- Job: a reduction step of 4.5 to 1 in the gearbox of a solar walking toy. Two in series, 200,000 a year.
- Turns freely on a steel shaft: one on a 2.0 mm round, the other on a hexagon 1.7 mm across flats.
- Datum: the large wheel's face on the pinion side, z = 0, with the pinion toward −z.
- Driven by an 8-tooth pinion, module 0.5, profile shift +0.5, which covers z = −0.25 to 2.95 or more. Shafts are 10.94 mm apart.
- Drives a 36-tooth wheel, shift −0.5, 1.5 mm wide, on the other shaft. It lies between z = −0.4 and −2.95.
- Thrust faces near the shaft at z = −3.3 and 2.3; a stop at z = 1.8 beyond 5.8 mm radius. The gear on the hexagon has no face at 2.3, only the stop.
- About 355 rpm at rated load, and up to twice that without load. Worst tooth force 4.7 N, at stall.
- Oiled once, at assembly. Friction costs walking power.

Two gears in series do the same job, so one moulding should fit both shafts. The hexagon measures just under 2 mm over its corners, so a 2.08 mm bore runs on either.

Acetal is injection moulded with wheel and pinion in one piece, which keeps them concentric. The wheel has 36 teeth and is 1.5 mm wide. The pinion has 8 teeth and is 3.2 mm long, enough to reach both positions of the driven wheel. An unshifted pinion would leave only 0.33 mm between root and bore. A shift of +0.5 leaves nearly 0.6 mm, and the wheel takes −0.5 to match.

At stall a tooth sees about 4.7/(1.5 × 0.5 × 0.3) = 21 MPa, which acetal carries.

On the round shaft, a 0.7 mm hub keeps rubbing close to the axis. A groove 0.5 mm deep across half of its face lets oil into the bore. The gate sits in that groove, so its stub can't touch the thrust face. On the hexagon the wheel's own face meets the stop instead, about 7 mm out, but straight teeth hardly press it there.

The part in CadQuery (millimetres):

```python
"""Compound gear."""

import math
import cadquery as cq

LEAD_IN = 0.15
DRAFT = 1

MODULE = 0.5
PINION_T = 8
WHEEL_T = 36
SHIFT = 0.5
WHEEL_FACE = 1.5
PINION_FACE = 3.2
GEAR_HUB = 0.7
GEAR_HUB_D = 4.4
GATE_SINK = 0.5
LOOSE_BORE = 2.08


def gear(module, teeth, shift=0, addendum=1, backlash=0.07, flare=0):
    """An involute gear's outline, 20 degrees, with one tooth on +x; under the base circle each flank flares out by so much."""
    pitch, pressure = module * teeth / 2, math.radians(20)
    base, tip, root = pitch * math.cos(pressure), pitch + module * (addendum + shift), pitch - module * (1.25 - shift)

    def half(r):
        roll = math.acos(min(base / r, 1))
        thick = module * (math.pi / 2 + 2 * shift * math.tan(pressure)) - backlash
        return thick / (2 * pitch) + math.tan(pressure) - pressure - math.tan(roll) + roll

    low, foot = max(base, root), half(root) + flare / root
    middle = (2 * low + tip) / 3
    profile = cq.Workplane("XY")
    for k in range(teeth):
        def spot(r, angle):
            turn = 2 * math.pi * k / teeth + angle
            return r * math.cos(turn), r * math.sin(turn)
        start = spot(root, -foot)
        profile = profile.lineTo(*start) if k else profile.moveTo(*start)
        profile = (
            profile
            .lineTo(*spot(low, -half(low)))
            .threePointArc(spot(middle, -half(middle)), spot(tip, -half(tip)))
            .lineTo(*spot(tip, half(tip)))
            .threePointArc(spot(middle, half(middle)), spot(low, half(low)))
            .lineTo(*spot(root, foot))
        )
    return profile.close()


def small_pinion():
    """Shifted outward, which leaves a rim of 0.6 round the bore; the wheel gives the backlash."""
    return gear(MODULE, PINION_T, SHIFT, 0.86, 0.02)


def large_wheel():
    return gear(MODULE, WHEEL_T, -SHIFT, backlash=0.12, flare=0.1)


def loose_bore(low, high):
    """The bore from low to high, with a chamfer at each mouth."""
    r = LOOSE_BORE / 2
    return (
        cq.Workplane("XZ")
        .polyline([
            (0, low), (r + LEAD_IN, low), (r, low + LEAD_IN),
            (r, high - LEAD_IN), (r + LEAD_IN, high), (0, high),
        ])
        .close()
        .revolve(360, (0, 0), (0, 1))
    )


top = WHEEL_FACE + GEAR_HUB

wheel = large_wheel().extrude(WHEEL_FACE)
pinion = small_pinion().extrude(-PINION_FACE)
hub = cq.Workplane("XY", origin=(0, 0, WHEEL_FACE)).circle(GEAR_HUB_D / 2).extrude(GEAR_HUB, taper=DRAFT)

# lets oil into the bore, and keeps the gate's pip off the thrust face
gate = (
    cq.Workplane("XY", origin=(0, 0, top - GATE_SINK))
    .box(GEAR_HUB_D, 1.2, GATE_SINK, centered=(False, True, False))
)

result = wheel.union(pinion).union(hub).cut(loose_bore(-PINION_FACE, top)).cut(gate)
```
